A butterfly valve's disc is turned through 90 degrees by this upright stem. Heights are from the pipe's centre. The stem runs in bushes of 15.875 mm bore from -77.5 to -58.5 mm and from 58.5 to 77.5 mm, and of 19.05 mm bore from 132.5 to 151.5 mm; the body's hole is closed at -77.5 mm. Between the two upper bushes the hole is 19.3 mm, and water must be stopped there. The disc has a 15.875 mm hole between -49 and 49 mm, and an 8 mm pin crosses both at 26 mm. Above, a 14 mm square socket, 16 mm deep and with two sides parallel to the pin, starts at 155 mm. Torque is 59 Nm, or 127 Nm when the drive stalls, and water loads the disc with 12.6 kN. The stem goes in from above. Yearly need: 3,000.

Strength within 15.9 mm decides the material: 420 stainless bar, hardened and tempered to 650 MPa yield, turned and then milled for the square.

The weakest section in torsion is at the pin hole, with 444 mm³ of modulus. It sees 133 MPa at 59 Nm and 286 MPa at stall, against a shear yield of 375 MPa. The water load adds bending at the disc's face: 6.3 kN × 19 mm over 389 mm³ is 307 MPa, or 417 MPa with the stall torque.

The diameters grow upwards, 15.825 and then 19.0 mm, so the stem slides down through all three bushes with 0.05 mm of play. It ends at -76.5 mm, 1 mm short of the hole's floor. The 13.95 mm square ends at 170 mm and fills 15 mm of the socket.

A groove with a 16 mm root at 84 mm holds an O-ring of 2 mm cord, squeezed 17% in the 19.3 mm hole.

The part in FreeCAD (millimetres):

```python
"""Stem."""

import FreeCAD as App
import Part
from FreeCAD import Vector

IN = 25.4
FRONT = Vector(0, -1, 0)
PLAY = 0.05
NECK_TOP = 155
STEM_D, STEM_NECK_D, STEM_SQUARE, STEM_END, STEM_TOP, PIN_D, PIN_Z = 5 / 8 * IN, 3 / 4 * IN, 14, -76.5, 170, 8, 26  # stem of bar tempered to 650 MPa yield
BUSH_END = 77.5
STEM_STEPS, STEM_GROOVES = [STEM_END, (STEM_D - PLAY, BUSH_END + 2), (STEM_NECK_D - PLAY, STEM_TOP)], [(16, 84, 2.65)]


def spun(points):
    outline = [Vector(r, 0, z) for r, z in points]
    face = Part.Face(Part.makePolygon(outline + outline[:1]))
    return face.revolve(Vector(0, 0, 0), Vector(0, 0, 1), 360)


def contour(steps, edge=0.4):
    """Radius and height along a shaft, from its start and the diameter and end of each step; outer corners are chamfered."""
    points, z, sizes = [], steps[0], [0, *(d for d, _ in steps[1:]), 0]
    for (d, end), before, after in zip(steps[1:], sizes, sizes[2:]):
        points += [(d / 2 - edge, z), (d / 2, z + edge)] if d > before else [(d / 2, z)]
        points += [(d / 2, end - edge), (d / 2 - edge, end)] if d > after else [(d / 2, end)]
        z = end
    return [(0, steps[0]), *points, (0, z)]


def ring(bore, outside, height, z=0):
    return spun([(bore / 2, z), (outside / 2, z), (outside / 2, z + height), (bore / 2, z + height)])


def flats(shaft, across, z, count=4, start=0):
    """Flats on a shaft's end, from z up."""
    box = Part.makeBox(20, 40, 40, Vector(across / 2, -20, z))
    for i in range(count):
        shaft = shaft.cut(box.rotated(Vector(0, 0, 0), Vector(0, 0, 1), start + i * 360 / count))
    return shaft


stem = spun(contour(STEM_STEPS, 1))
for root, z, width in STEM_GROOVES:
    stem = stem.cut(ring(root, root + 12, width, z))
stem = flats(stem, STEM_SQUARE - PLAY, NECK_TOP - 1)
stem = stem.cut(Part.makeCylinder(PIN_D / 2, STEM_D + 2, Vector(0, STEM_D / 2, PIN_Z), FRONT))

result = stem.removeSplitter()
Part.show(result)
```
